Behind a welding robot's turret rides a spool with 15 kg of wire, and this bracket holds it and guides the wire off it. Measure from the middle of four M8 threads in the turret's upright pad, 42 apart lengthwise and 72 in height. The spool's axis is 70 mm behind and 115 above. Its spindle stands on the bracket's outer face, held by two M8 screws 62 apart on a 45° line. The spool is 270 across, and the middle of its coil runs 66 mm out from that face. The wire leaves upward, 155 mm behind the datum from an empty spool and 195 from a full one, into an upright M12 conduit fitting that must clear the flanges. Reckon with 2 g as the turret swings. 300 are made each year.

Spool and wire guide must stay in line, so I make them one piece: a 6 mm S235 plate, laser-cut, with one tab bent out at a right angle, then powder-coated.

At 2 g along its spindle the spool pushes with 300 N, 79 mm above the upper screws, which is 23.7 N m. Its weight, 150 N at 69 mm from the plate's middle, adds 10.3. The plate is weakest across the upper pair of screws, where 72 mm less two 9 mm holes leaves 54. The bending stress is 34,000 / (54 × 6² / 6) = 105 MPa. The push also acts 70 mm behind the screws' middle and twists the plate with 21 N m, a shear of 3 × 21,000 / (54 × 6²) = 32 MPa. Together they make √(105² + 3 × 32²) = 119 MPa, about half of the steel's 235.

From there the plate leans back past the spindle to the tab, which is 56 wide and lies 256 above the datum. The fitting's 12.5 mm hole stands 197 behind and 66 out. It stands over the middle of the coil. Seen along the spindle, the wire from a full spool rises almost straight into it; across the coil it wanders up to 46 mm to either side as it unwinds. The tab's nearest corner is 41 mm clear of the flange's rim.

The model, in build123d:

```python
"""Spool bracket. x runs forward and y up; the middle of the four threads in the turret's pad lies at x = -137, y = 220.
The plate's outer face is z = 0, its face on the pad z = 6, and the tab stands out toward -z."""

import math
from collections import namedtuple
from build123d import *

LEAD_IN = 0.6
PITCH = {3: 0.5, 4: 0.7, 5: 0.8, 6: 1, 8: 1.25, 10: 1.5, 12: 1.75, 14: 2, 16: 2}
TAP_DRILL = {3: 2.5, 4: 3.3, 5: 4.2, 6: 5, 8: 6.8, 10: 8.5, 12: 10.2, 16: 14}
CLEAR = {3: 3.4, 4: 4.5, 5: 5.5, 6: 6.6, 8: 9, 10: 11, 14: 15.5, 16: 18}
DRILL_POINT = 140
PORT_THREAD = 10


def circle_of(n, pcd, start=0, centre=(0, 0)):
    return [polar(pcd / 2, start + 360 * k / n, centre) for k in range(n)]


def polar(r, angle, centre=(0, 0)):
    return centre[0] + r * math.cos(math.radians(angle)), centre[1] + r * math.sin(math.radians(angle))


def moved(points, centre=(0, 0), angle=0):
    return [polar(math.hypot(u, v), math.degrees(math.atan2(v, u)) + angle, centre) for u, v in points]


WAYS = {"+X": (1, 0, 0), "-X": (-1, 0, 0), "+Y": (0, 1, 0), "-Y": (0, -1, 0), "+Z": (0, 0, 1), "-Z": (0, 0, -1)}


def spot(way, level, u=0, v=0):
    """The point at that level of the axis; u and v are the other two coordinates in the order x, y, z."""
    return Vector({"X": (level, u, v), "Y": (u, level, v), "Z": (u, v, level)}[way[-1]])


def on(way, level, u=0, v=0):
    """A place on a face that looks that way."""
    return Location(Plane(spot(way, level, u, v), spot(way, 0, 1, 0), WAYS[way]))


def outline(corners, axis="Z", level=0):
    """A face from its corners (u, v) or (u, v, radius)."""
    points, arcs, edges = [spot(axis, level, *c[:2]) for c in corners], [], []
    for k, c in enumerate(corners):
        p, r = points[k], c[2] if len(c) > 2 else 0
        a, b = (points[k - 1] - p).normalized(), (points[(k + 1) % len(points)] - p).normalized()
        half = math.radians(a.get_angle(b)) / 2
        run = r / math.tan(half)
        arcs.append((p + a * run, p + (a + b).normalized() * (r / math.sin(half) - r) if r else None, p + b * run))
    for before, (start, middle, end) in zip(arcs[-1:] + arcs, arcs):
        if (start - before[2]).length > 1e-6:
            edges.append(Edge.make_line(before[2], start))
        if middle is not None:
            edges.append(Edge.make_three_point_arc(start, middle, end))
    return Face(Wire(edges))


def oblong(u0, u1, v0, v1, r=0):
    return [(u0, v0, r), (u1, v0, r), (u1, v1, r), (u0, v1, r)]


def prism(corners, axis, start, end, draft=0, edge=0):
    """The outline drawn from one level to another, narrowing by the draft, with its far edge rounded."""
    plane = Plane(on("+-"[end < start] + axis[-1], start))
    flip = plane.y_dir.dot(spot(axis, 0, 0, 1))
    flat = [(c[0], flip * c[1], *c[2:]) for c in corners]
    clockwise = sum(a[0] * b[1] - a[1] * b[0] for a, b in zip(flat, flat[1:] + flat[:1])) < 0
    face, along = outline(flat[::-1] if clockwise else flat), Vector(0, 0, abs(end - start))
    solid = Solid.extrude_taper(face, along, draft) if draft else Solid.extrude(face, along)
    return (solid.fillet(edge, solid.faces().sort_by(Axis.Z)[-1].edges()) if edge else solid).moved(plane.location)


def turned(profile, way="+Z", level=0, u=0, v=0):
    """A body of revolution from its half section (radius, height) or (radius, height, corner radius)."""
    return Solid.revolve(outline(profile, "Y"), 360, Axis.Z).moved(on(way, level, u, v))


def turned_about(corners, centre, angle):
    return [(*p, *c[2:]) for p, c in zip(moved([c[:2] for c in corners], centre, angle), corners)]


Seat = namedtuple("Seat", "way level d depth at rise cored fit", defaults=((0, 0), 0, 0, False))  # a round face or bore; fit: H7, with a lead-in
Flat = namedtuple("Flat", "way level corners rise")  # an open face or a pocket with round corners
Holes = namedtuple("Holes", "way level at d depth kind sink rise", defaults=("through", 0, 0))  # kind: through, blind, reamed, reamed blind, tapped, tapped through, port (drilled through, tapped at its mouth), blind port
Channel = namedtuple("Channel", "way level ends width depth")  # a straight groove with round ends
Groove = namedtuple("Groove", "way level d width depth")  # a ring groove about the axis; d: its middle


def drill_size(holes):
    if holes.kind.startswith("reamed"):
        return round(holes.d - (0.5 if holes.d > 13 else 0.2), 1)
    return holes.d if holes.kind in ("through", "blind") else TAP_DRILL[holes.d]


def drilled_depth(holes):
    return holes.depth + (2.5 * PITCH[holes.d] if holes.kind == "tapped" else 2 * (holes.kind == "reamed blind"))


def thread_depth(cut):
    return max(PORT_THREAD, 1.25 * cut.d) if cut.kind.endswith("port") else cut.depth


def cutters(cut):
    sign = 1 if cut.way[0] == "+" else -1
    if isinstance(cut, Channel):
        (a, b), r = cut.ends, cut.width / 2
        corners = turned_about(oblong(-r, math.dist(a, b) + r, -r, r, r), a, math.degrees(math.atan2(b[1] - a[1], b[0] - a[0])))
        return [prism(corners, cut.way, cut.level - sign * cut.depth, cut.level + sign * 0.5)]
    if isinstance(cut, Groove):
        return [turned(oblong((cut.d - cut.width) / 2, (cut.d + cut.width) / 2, -cut.depth, 0.5), cut.way, cut.level)]
    top = cut.rise + 0.5
    if isinstance(cut, Flat):
        return [prism(cut.corners, cut.way, cut.level, cut.level + sign * top)]
    if isinstance(cut, Seat):
        r = cut.d / 2
        mouth = [(r, -LEAD_IN), (r + LEAD_IN, 0), (r, 0)] if cut.fit else []
        return [turned([(0, -cut.depth), (r, -cut.depth), *mouth, (r, top), (0, top)], cut.way, cut.level, *cut.at)]
    r, depth, stepped = cut.d / 2, drilled_depth(cut), cut.kind in ("tapped", "reamed blind", "port", "blind port")
    core, finished = drill_size(cut) / 2 if stepped else r, thread_depth(cut)
    end = [(0, -depth - core / math.tan(math.radians(DRILL_POINT / 2))), (core, -depth)] if stepped or cut.kind == "blind" else [(0, -depth - 0.5), (r, -depth - 0.5)]
    thread = [(core, -finished), (r, -finished)] if stepped else []
    head = [(r, 0), (cut.sink / 2, 0), (cut.sink / 2, top)] if cut.sink else [(r, top)]
    return [turned([*end, *thread, *head, (0, top)], cut.way, cut.level, *at) for at in cut.at]


def machine(cuts):
    """Takes the features away from the part that is being built."""
    for cut in cuts.values():
        add(cutters(cut), mode=Mode.SUBTRACT)


SPOOL_BRACKET_SCREWS = [(x, z) for x in (-158, -116) for z in (184, 256)]


def sheet(corners, thickness, holes=(), windows=()):
    """A flat piece on z = 0. holes: (places, diameter)."""
    with BuildPart() as plate:
        extrude(outline(corners), amount=thickness, dir=(0, 0, 1))
        for places, d in holes:
            with Locations(*places):
                Hole(d / 2)
        for window in windows:
            extrude(outline(window), amount=thickness, dir=(0, 0, 1), mode=Mode.SUBTRACT)
    return plate.part


SPOOL_BRACKET_T = 6
SPOOL_AT = (-207, 335)
SPINDLE_SCREWS = circle_of(2, 62, 135)
SPOOL_W = 100
SPINDLE_FOOT = 16
GUIDE_TAB, GUIDE_SHELF, GUIDE_X, GUIDE_OUT = (-368, -312), 476, -334, SPINDLE_FOOT + SPOOL_W / 2
GUIDE_END, GUIDE_CORNER, GUIDE_HOLE = 18, 10, 12.5
SPOOL_BRACKET = [(GUIDE_TAB[0], 452, 10), (-200, 284, 60), (-174, 268, 20), (-174, 168, 8), (-102, 168, 8), (-102, 276, 30), (-150, 372, 60), (GUIDE_TAB[1], 458, 10)]


def spool_bracket_flat(end, radius=0, holes=()):
    """With the tab's strip running on to that height."""
    return sheet([*SPOOL_BRACKET, *[(x, end, radius) for x in GUIDE_TAB[::-1]]], SPOOL_BRACKET_T, [(SPOOL_BRACKET_SCREWS + moved(SPINDLE_SCREWS, SPOOL_AT), CLEAR[8]), *holes])


t, end = SPOOL_BRACKET_T, -GUIDE_OUT - GUIDE_END
with BuildPart() as bracket:
    add(spool_bracket_flat(GUIDE_SHELF - t))
    add(prism([(GUIDE_SHELF - t, 0), (GUIDE_SHELF, 0, t), (GUIDE_SHELF, end), (GUIDE_SHELF + t, end), (GUIDE_SHELF + t, t, 2 * t), (GUIDE_SHELF - t, t)], "X", *GUIDE_TAB))
    fillet(bracket.edges().filter_by(Axis.Y).group_by(Axis.Z)[0], GUIDE_CORNER)
    machine({"guide": Holes("-Y", GUIDE_SHELF, [(GUIDE_X, -GUIDE_OUT)], GUIDE_HOLE, t)})

result = bracket.part
```
